Under each motor of a folding toy quadcopter runs the lower half of a hollow arm, 800,000 a year; x is measured from the hinge axis, heights from the joint with the upper half. Its hub turns 108° anticlockwise on a 3.2 mm post, in a cup of 5.9 mm radius, open to the arm above a lip at -3.4 mm, between a floor at -3.9 and a lug at +4.0 mm, which is hollow up to +5.4 mm within a radius of 5.25 mm, round a spring up to -1.2 mm with two fingers, rooted opposite the open arm, whose bumps, free at 4.95 mm radius and ±54° from the open arm, must hold it open and folded; a wall face 43° clockwise, 5.9 to 6.8 mm out and from -2.8 to +1.0 mm high, stops it. At x = 17 it bears a 6 mm motor, base at -8.1 mm with two 0.6 mm leads, and a foot with a 1.4 mm neck from -13.9 to -12.9 mm; the upper half offers a hub ring bored to 4.7 mm radius, with a door 3.1 mm wide and 1.4 mm high toward the motor, a catch 4.75 mm beyond the motor's axis at +1.45 mm and a 1.2 mm wide lug along -y in the hub, top at +3.9 mm, and 10 N may hit the motor end upward or sideways.

Landings and knocks both enter through this half. I make it in ABS, which is tough and springy enough for snaps, moulded with its parting at the joint.

The beam is a channel 7.5 mm wide and 3.15 mm deep with 1 mm walls. An upward 10 N gives 10 × 11.3 = 113 N mm at the hub's edge, about 30 MPa if this half works alone. Sideways, a shoulder meets the stop squarely with 170 / 6.3 = 27 N.

Inside the hub a track of 4.55 mm radius has three notches 0.25 mm deep, one fold apart. The two bumps use the middle one in turn.

In the pod three ribs seat the can, and a hollow rib on the inner side leads the wires up to the beam. A fork grips them at the hub, and a sleeve keeps them off the post. A loop at the tip and a hook in the hub catch the upper half.

CAD program (build123d, mm):

```python
"""Arm bottom. The origin is on the hinge axis, 18.7 mm (ARM_SEAM) below the joint with the upper half; z points up."""

import math
from functools import cache
from build123d import *

ARM_LENGTH = 17
FOLD = 108  # anticlockwise, until the beam lies against the body
WALL = 0.9  # the least that ABS fills
ARM_WALL = 1
BELLY_WALL = 1
DRAFT = 1
ARM_SEAM = 18.7
PLAY = 0.2  # running play of moulded pieces
CRUSH = 0.1
BELLY_Z = 13.8
DECK_Z = 25
FORK_W = 3
FORK_SLIT_H = 1
HUB_R = 5.7
SOCKET_R = HUB_R + PLAY
CUP_R = SOCKET_R + WALL
FLOOR_Z = BELLY_Z + BELLY_WALL
SHROUD_END = 43  # degrees clockwise of the open arm; this radial face is its stop
STOP_R = 6.65  # a shoulder at the beam's root meets it squarely, and loads the wall along its length
STOP_Z = 16.1
LUG_Z = 22.7
HUB_Z0, HUB_Z1 = FLOOR_Z + PLAY / 2, LUG_Z - PLAY / 2
POST_D = 3.2
POST_DRAFT = 0.55
HUB_BORE_R = HUB_R - ARM_WALL
HUB_DECK_Z = ARM_SEAM - ARM_WALL  # roof of the detent's room
DOOR_W, DOOR_Z = FORK_W + 0.1, ARM_SEAM + 1.4  # from the beam into the hub
SLEEVE_R, SLEEVE_START, SLEEVE_SWEEP = 2.7, -35, 230  # runs on the post, and keeps the leads off it
DETENT_ROOT = 180
FINGER_SWEEP = 180 - FOLD / 2
TRACK_R, NOTCH_DEPTH, DETENT_PRELOAD = 4.55, 0.25, 0.15
BUMP_TIP, BUMP_H, BUMP_FLANK, RAMP_ANGLE = 0.4, 0.8, 65, 16
BEAM_W, BEAM_H, BEAM_CORNER = 7.5, 6.3, 2.8
POD_R, POD_KNEE_R, POD_KNEE_Z, POD_END_R, POD_Z = 4.4, 4.3, 8.8, 2.9, 4.8
COLLAR_Z = 26.7
DUCT_W, DUCT_REACH, DUCT_Z = 3.7, 6, 6.3  # the rib that hides the motor's leads
LOOP_W, LOOP_GAP, LOOP_Z0, LOOP_Z1, LOOP_BAR_Z = 6, 2.8, 16.5, 21.2, 20.2
BARB = 0.3
SNAP_PLAY = 0.05
HOOK_Y, HOOK_W, HOOK_T, HOOK_NECK, HOOK_HEAD_H, CATCH_W = -3.45, 1.5, 1.1, 0.95, 1.1, 1.2
SPIGOTS, SPIGOT_SWEEP, SPIGOT_H = (-45, 180), 18, 1  # centre the hub's upper half
FOOT_NECK_D = 1.4
MOTOR_D = 6
MOTOR_L = 15
MOTOR_Z = COLLAR_Z - ARM_WALL - PLAY / 2
LEAD_D = 0.6


def polar(r, angle):
    return r * math.cos(math.radians(angle)), r * math.sin(math.radians(angle))


def lean(height, angle=DRAFT):
    return height * math.tan(math.radians(angle))


def turned(*profile, start=0, sweep=360):
    """A profile of (r, z) corners, turned about z."""
    with BuildPart() as solid:
        with BuildSketch(Plane.XZ.rotated((0, 0, start))):
            Polygon(*profile, align=None)
        revolve(axis=Axis.Z, revolution_arc=sweep)
    return solid.part


def cone(r0, z0, r1, z1, **arc):
    return turned((0, z0), (r0, z0), (r1, z1), (0, z1), **arc)


def drafted(corners, z0, z1, grow0, grow1):
    """A prism whose outline is moved outward by grow0 at z0 and by grow1 at z1."""
    with BuildPart() as solid:
        for z, grow in ((z0, grow0), (z1, grow1)):
            with BuildSketch(Plane.XY.offset(z)):
                Polygon(*corners, align=None)
                if grow:
                    offset(amount=grow, kind=Kind.INTERSECTION)
        loft(ruled=True)
    return solid.part


def lofted(*levels):
    """A solid with straight sides through levels of (z, corners)."""
    with BuildPart() as solid:
        for z, corners in levels:
            with BuildSketch(Plane.XY.offset(z)):
                Polygon(*corners, align=None)
        loft(ruled=True)
    return solid.part


def fork(r0, r1, z0, z1):
    """A fork on the +x side of a hinge, between two radii; its slit narrows onto a pair of leads"""
    with BuildPart() as solid:
        with BuildSketch(Plane.YZ):
            foot, top, floor = FORK_W / 2, FORK_W / 2 - lean(z1 - z0), z1 - FORK_SLIT_H
            half = [(foot, z0), (top, z1 - 0.2), (top - 0.2, z1), (LEAD_D + 0.2, z1), (LEAD_D + 0.02, z1 - 0.25), (LEAD_D - 0.03, floor)]
            Polygon(*half, *[(-y, z) for y, z in half[::-1]], align=None)
        extrude(amount=r1 + 1, dir=(1, 0, 0))
        draft = lean(z1 - z0, 0.6)
        add(turned((r0, z0), (r1, z0), (r1 - draft, z1), (r0 + draft, z1)), mode=Mode.INTERSECT)
    return solid.part


def rectangle(x0, y0, x1, y1):
    return (x0, y0), (x1, y0), (x1, y1), (x0, y1)


def post_radius(z):
    return POST_D / 2 - lean(DECK_Z - WALL - z, POST_DRAFT)


def half_beam(side, inset, x0):
    """The upper (side 1) or lower (side -1) half of the beam, from x0 to the motor's axis."""
    w, h = BEAM_W / 2 - inset, BEAM_H / 2 - inset
    with BuildPart() as beam:
        with BuildSketch(Plane.YZ.offset(x0)) as section:
            crest = ARM_SEAM + side * h
            Polygon((-w, ARM_SEAM), (w, ARM_SEAM), (w - lean(h, 3), crest), (-w + lean(h, 3), crest), align=None)
            fillet([v for v in section.vertices() if abs(v.Y - crest) < 0.01], BEAM_CORNER - inset)
        extrude(amount=ARM_LENGTH - x0, dir=(1, 0, 0))
    return beam.part


@cache
def beam_room(side):
    """The hollow of a half beam; the upper one has a door into the hub"""
    with BuildPart() as room:
        add(half_beam(side, ARM_WALL, 0))
        Cylinder(HUB_R, 2 * COLLAR_Z, mode=Mode.SUBTRACT)
        if side > 0:
            add(drafted(rectangle(HUB_R - 2, -DOOR_W / 2, HUB_R + 1, DOOR_W / 2), ARM_SEAM, DOOR_Z, 0, -lean(DOOR_Z - ARM_SEAM)))
        with Locations((ARM_LENGTH, 0, 0)):
            Box(4, 2 * BEAM_W, 2 * COLLAR_Z, mode=Mode.SUBTRACT)
    return room.part


@cache
def latch_loop():
    """Two legs and a bar, about the motor's axis."""
    inner, outer = POD_R + SNAP_PLAY, POD_R + SNAP_PLAY + ARM_WALL
    with BuildPart() as loop:
        add(turned((POD_R - 0.4, LOOP_Z0 - 0.5), (outer, ARM_SEAM - 0.7), (outer, ARM_SEAM), (outer - 0.05, LOOP_Z1), (inner + 0.25, LOOP_Z1), (inner, LOOP_Z1 - 0.5), (inner, ARM_SEAM), (POD_R - 0.4, ARM_SEAM), start=-60, sweep=120))
        with BuildSketch(Plane.YZ) as front:
            with Locations((0, LOOP_Z1)):
                Rectangle(LOOP_W, 6, align=(Align.CENTER, Align.MAX))
            fillet(front.vertices().group_by(Axis.Y)[-1], 0.6)
            with Locations((0, LOOP_BAR_Z)):
                Rectangle(LOOP_GAP, 6, align=(Align.CENTER, Align.MAX), mode=Mode.SUBTRACT)
        extrude(amount=2 * POD_R, mode=Mode.INTERSECT)
    return loop.part


@cache
def pod_room():
    """The inside of the pod and of its duct, round three ribs that seat and centre the motor"""
    floor_z, ledge, seat = POD_Z + ARM_WALL, MOTOR_Z - MOTOR_L, (MOTOR_D + CRUSH) / 2
    with BuildPart() as room:
        add(turned((0, floor_z), (POD_END_R - 0.6, floor_z), (POD_KNEE_R - WALL, POD_KNEE_Z + 0.15), (POD_R - WALL, ARM_SEAM), (0, ARM_SEAM)))
        add(drafted(rectangle(ARM_WALL - DUCT_REACH, ARM_WALL - DUCT_W / 2, 0, DUCT_W / 2 - ARM_WALL), DUCT_Z + ARM_WALL, ARM_SEAM, 0, lean(ARM_SEAM - DUCT_Z - ARM_WALL, 0.6)))
        for angle in (0, 110, 250):
            with Locations(Rot(0, 0, angle)):
                add(drafted(rectangle(2.4, -ARM_WALL / 2, POD_R, ARM_WALL / 2), floor_z - 0.5, ledge, lean(ledge - floor_z, 0.6), 0), mode=Mode.SUBTRACT)
                add(lofted(*[(z, rectangle(x, -ARM_WALL / 2, POD_R, ARM_WALL / 2)) for z, x in ((ledge, seat), (ledge + 0.8, seat + 0.02), (ledge + 1.8, POD_R - WALL + 0.1))]), mode=Mode.SUBTRACT)
    return room.part


@cache
def bump_outline():
    """A blunt wedge, its tip at the origin and pointing to +x."""
    half = BUMP_TIP / 2
    foot = half + lean(BUMP_H, 90 - BUMP_FLANK)
    with BuildSketch() as bump:
        Polygon((0, -half), (0, half), (-BUMP_H, foot), (-BUMP_H, -foot), align=None)
    return bump.sketch


@cache
def notch_outline(side):
    """A notch at +x of the track, with the bump's steep wall toward the finger's root and an even ramp on that side, where the finger ends."""
    floor, half = TRACK_R + NOTCH_DEPTH, BUMP_TIP / 2
    start, run = math.degrees(half / floor), math.degrees(NOTCH_DEPTH / lean(TRACK_R + NOTCH_DEPTH / 2, RAMP_ANGLE))
    ramp = [(floor, side * half), *(polar(floor - part * NOTCH_DEPTH, side * (start + part * run)) for part in (0.7, 1.4))]
    with BuildSketch() as notch:
        with BuildLine():
            ThreePointArc(*ramp)
            Polyline(ramp[-1], (floor - BUMP_H, -side * (half + lean(BUMP_H, 90 - BUMP_FLANK))), (floor, -side * half), ramp[0])
        make_face()
    return notch.sketch


@cache
def hook():
    """It stands on the hub's deck, and its barb reaches over the upper half's lug"""
    face, catch = -CATCH_W / 2 - SNAP_PLAY, HUB_Z1 + SNAP_PLAY
    tip, back, draft = BARB - CATCH_W / 2, face - HOOK_NECK, lean(catch - ARM_SEAM, 0.6)

    def level(z, x0, x1, inset):
        return z, rectangle(x0, HOOK_Y - HOOK_W / 2 + inset, x1, HOOK_Y + HOOK_W / 2 - inset)

    with BuildPart() as solid:
        add(lofted(level(ARM_SEAM, face - draft - HOOK_T, face - draft, 0), level(catch, back, face, draft)))
        add(lofted(level(catch, back, tip, draft), level(catch + 0.2, back, tip, draft), level(catch + HOOK_HEAD_H, back + 0.02, face - 0.2, draft)))
    return solid.part


@cache
def hook_window():
    """The room under the hook's barb, which a pin through the deck forms"""
    catch = HUB_Z1 + SNAP_PLAY
    face, half = -CATCH_W / 2 - SNAP_PLAY, HOOK_W / 2 - lean(catch - ARM_SEAM, 0.6)
    return drafted(rectangle(face, HOOK_Y - half, face + 1, HOOK_Y + half), HUB_DECK_Z, catch, lean(catch - HUB_DECK_Z, 0.6), 0)


def pivot_bore():
    r0, r1 = (post_radius(z) + PLAY / 2 for z in (HUB_DECK_Z, HUB_Z1))
    return turned((0, HUB_DECK_Z), (r0, HUB_DECK_Z), (r1, HUB_Z1 - 0.4), (r1 + 0.3, HUB_Z1), (0, HUB_Z1))


@cache
def make_arm_bottom():
    depth, pod = ARM_SEAM - HUB_Z0, Pos(ARM_LENGTH, 0, 0)
    with BuildPart() as arm:
        add(cone(HUB_R - lean(depth), HUB_Z0, HUB_R, ARM_SEAM))
        add(half_beam(-1, 0, HUB_R - 2))
        with Locations(pod):
            add(turned((0, POD_Z), (POD_END_R - 0.3, POD_Z), (POD_END_R + 0.1, POD_Z + 0.3), (POD_KNEE_R, POD_KNEE_Z), (POD_R, ARM_SEAM), (0, ARM_SEAM)))
            add(duct())
            add(latch_loop())
        # the shoulder that stops the open arm
        heel = polar(CUP_R, -SHROUD_END)
        with BuildPart():
            add(drafted((polar(HUB_R - 0.5, -SHROUD_END), heel, (CUP_R, -1), (HUB_R - 0.5, -1)), STOP_Z, ARM_SEAM, -lean(ARM_SEAM - STOP_Z), 0))
            add(cone(STOP_R - lean(depth), HUB_Z0, STOP_R, ARM_SEAM), mode=Mode.INTERSECT)
        add(beam_room(-1), mode=Mode.SUBTRACT)
        with Locations(pod):
            add(pod_room(), mode=Mode.SUBTRACT)
            neck = FOOT_NECK_D / 2
            add(turned((0, POD_Z), (neck + 0.12, POD_Z), (neck, POD_Z + 0.25), (neck, POD_Z + ARM_WALL), (0, POD_Z + ARM_WALL)), mode=Mode.SUBTRACT)
        # the detent's track: two outer notches with a ramp, and a middle one that is steep on both sides
        mouth = TRACK_R + NOTCH_DEPTH + DETENT_PRELOAD + 0.05
        add(turned((0, HUB_Z0), (mouth, HUB_Z0), (TRACK_R, HUB_Z0 + mouth - TRACK_R), (TRACK_R, HUB_DECK_Z), (0, HUB_DECK_Z)), mode=Mode.SUBTRACT)
        with BuildSketch(Plane.XY.offset(HUB_Z0)):
            for side, fold in ((-1, 0), (1, FOLD)):
                add(notch_outline(side), rotation=DETENT_ROOT + side * FINGER_SWEEP - fold)
            with PolarLocations(TRACK_R + NOTCH_DEPTH, 1, DETENT_ROOT + FINGER_SWEEP):
                add(bump_outline())
        extrude(amount=HUB_DECK_Z - HUB_Z0, dir=(0, 0, 1), mode=Mode.SUBTRACT)
        # on the deck: the sleeve, the leads' fork, two spigots and the hook
        add(cone(SLEEVE_R, ARM_SEAM, SLEEVE_R - lean(HUB_Z1 - ARM_SEAM, 0.6), HUB_Z1))
        gap = [(0, 0), *(polar(2 * SLEEVE_R, SLEEVE_START - part * (360 - SLEEVE_SWEEP)) for part in (1, 0.5, 0))]
        add(drafted(gap, ARM_SEAM, HUB_Z1, 0, lean(HUB_Z1 - ARM_SEAM)), mode=Mode.SUBTRACT)
        add(pivot_bore(), mode=Mode.SUBTRACT)
        add(fork(HUB_BORE_R, HUB_R, ARM_SEAM, DOOR_Z - 0.2))
        for angle in SPIGOTS:
            r, top = HUB_BORE_R - SNAP_PLAY, ARM_SEAM + SPIGOT_H
            add(turned((r - ARM_WALL, ARM_SEAM), (r, ARM_SEAM), (r - 0.01, top - 0.4), (r - 0.3, top), (r - ARM_WALL + 0.02, top), start=angle - SPIGOT_SWEEP / 2, sweep=SPIGOT_SWEEP))
        add(hook())
        add(hook_window(), mode=Mode.SUBTRACT)
    return arm.part


def duct():
    """The rib on the pod's inner side, drafted down from the beam."""
    top, draft = ARM_SEAM - 1, 0.6
    grow = lean(top - DUCT_Z, draft)
    with BuildPart() as rib:
        with BuildSketch():
            Rectangle(DUCT_REACH + grow, DUCT_W + 2 * grow, align=(Align.MAX, Align.CENTER))
        extrude(amount=top - DUCT_Z, taper=draft)
        fillet([e for e in rib.edges().sort_by(SortBy.LENGTH)[-4:] if e.center().X < -POD_R], 0.5)
    return Location((0, 0, top), (180, 0, 0)) * rib.part


result = make_arm_bottom()
```
